- Hinged leaf that carries a quadcopter's tail light and folds back to free the battery.
- Datum: middle of the hinge axis, tail shut. The deck ends 4 mm ahead.
- Two lugs, 4 mm thick, centred at x = ±20. Their bosses have 2.3 mm radius, and their stops face rearward 2.3 mm ahead of the axis, 4 to 8.5 mm up.
- Pins: slotted spring pins ISO 8752, 2 x 8 mm, fixed in the lugs and reaching out to x = ±26. A 1.5 mm O-ring on each, outside the lug, needs a 1.2 mm gap.
- Ball plungers: 3 x 7 mm, upright at x = ±20.6, 0.2 mm behind the axis, lower face 5.3 mm up.
- Light bar: seats 2.7 mm behind the axis; M2 threads at x = ±14, 7.5 mm up.
- Folded by 90°, a 35 mm wide battery slides over, 1 mm above the axis.
- The tail weighs 20 g and sees 10 g.
- 3,000 a year.

The battery's path sets the thickness. The plungers want a full 5 mm, which leaves 0.95 mm each side of their 3.1 mm bores. A 5 mm face would stand 2.3 mm above the axis once folded, in the battery's way. So I cut the middle 36 mm back by 1.8 mm. There the face lies only 0.5 mm above the axis, and the battery clears it by 0.5 mm.

I mill it from 6061, 52 x 17 mm, and drill the cross bores. Two forks, 5.2 mm wide, take a lug and the O-ring's gap. The outer legs are 2.8 mm thick, with 2.1 mm bores for the pins. Their corners sweep 3.7 mm from the axis, so they miss the deck's end.

With the brief's slotted pins the hinge wouldn't turn freely: they measure 2.3 to 2.4 mm before they are squeezed, so a 2.1 mm bore grips them much as the lug does. A wider bore is no cure. Beside the lug the pins stay partly squeezed, anywhere from 2 to 2.4 mm, so a 2.5 mm bore could leave 0.5 mm of play. I therefore ask the lugs' designer to replace them with solid dowels, 2 x 8 mm, m6, pressed into lug holes reamed to 1.99 mm. My 2.1 mm bores turn on those with 0.09 mm of play.

The plunger holes are blind, and their floors take the spring's force. The light's screw heads sink into seats 2.1 mm deep, out of the battery's way, over 1.1 mm of metal. A window of 19 x 8 mm saves about 1.3 g.

The model, in CadQuery:

```python
"""Tail bracket. The hinge's red leaf, which carries the light bar.
y runs up from 2.5 mm below the hinge's axis, and z runs forward from 2.7 mm behind it."""

import cadquery as cq

DECK_Z = 8.5
M2_CLEAR = 2.4
TAIL_Y = 94
BRACKET_W, BRACKET_H, BRACKET_T, BRACKET_R, BRACKET_Z = 52, 17, 5, 1.5, 6
BRACKET_WINDOW = (19, 8, 2)
SILL_H, RELIEF_T = 3.7, 1.8  # between the forks the bracket is cut back, so that it lies under the pack when folded
BAR_SCREW_X = 14
HEAD_SEAT_D = 4.2
HEAD_SEAT_H = 2.1
HINGE_Y = 91.3
HINGE_BORE = 2.1  # turns on solid 2 mm dowels, m6; slotted pins would bind in it
LUG_X = 20
LUG_T = 4
FRICTION_GAP = 1.2
FORK_H = 9.3
FORK_R = 1.6
FORK_W, FORK_X = LUG_T + FRICTION_GAP, LUG_X + FRICTION_GAP / 2
PLUNGER_L = 7
PLUNGER_BORE = 3.1
PLUNGER_Y, PLUNGER_H = TAIL_Y - BRACKET_T / 2, 5.3  # its face, over the hinge's axis
BAR_Z = 16


def pair(x, y):
    return [(x, y), (-x, y)]


def both_sides(half):
    """A closed outline from its half at +x."""
    return half + [(-x, y) for x, y in reversed(half)]


def bracket_block():
    """A block with a fork for each lug, and a raised sill between them."""
    inner, outer = FORK_X - FORK_W / 2, FORK_X + FORK_W / 2
    half = [(inner, SILL_H), (inner, FORK_H), (outer, FORK_H), (outer, 0), (BRACKET_W / 2, 0), (BRACKET_W / 2, BRACKET_H)]
    fork_tops = cq.selectors.BoxSelector((-BRACKET_W, FORK_H - 1, -1), (BRACKET_W, FORK_H + 1, BRACKET_T + 1))
    return (
        cq.Workplane("XY")
        .polyline(both_sides(half))
        .close()
        .extrude(BRACKET_T)
        .edges("|Z")
        .edges(fork_tops)
        .fillet(FORK_R)
        .edges("(<X or >X) and |Z")
        .fillet(BRACKET_R)
    )


PLUNGER_FLOOR = DECK_Z + PLUNGER_H + PLUNGER_L - BRACKET_Z

window_w, window_h, window_r = BRACKET_WINDOW
window = (
    cq.Workplane("XY", origin=(0, BAR_Z - BRACKET_Z, 0))
    .rect(window_w, window_h)
    .extrude(BRACKET_T)
    .edges("|Z")
    .fillet(window_r)
)
relief = cq.Workplane("XY", origin=(0, 0, BRACKET_T - RELIEF_T)).box(
    2 * LUG_X - LUG_T, BRACKET_H, RELIEF_T, centered=(True, False, False)
)
hinge_bore = (
    cq.Workplane("YZ", origin=(0, DECK_Z - BRACKET_Z, TAIL_Y - HINGE_Y))
    .circle(HINGE_BORE / 2)
    .extrude(BRACKET_W / 2, both=True)
)
plunger_bores = (
    cq.Workplane("XZ", origin=(0, PLUNGER_FLOOR, TAIL_Y - PLUNGER_Y))
    .pushPoints(pair(FORK_X, 0))
    .circle(PLUNGER_BORE / 2)
    .extrude(PLUNGER_L)
)

bracket = (
    bracket_block()
    .cut(window)
    .cut(relief)
    .copyWorkplane(cq.Workplane("XY", origin=(0, 0, BRACKET_T - RELIEF_T)))
    .pushPoints(pair(BAR_SCREW_X, BAR_Z - BRACKET_Z))
    .cboreHole(M2_CLEAR, HEAD_SEAT_D, HEAD_SEAT_H)
    .cut(hinge_bore)
    .cut(plunger_bores)
)

result = bracket
```
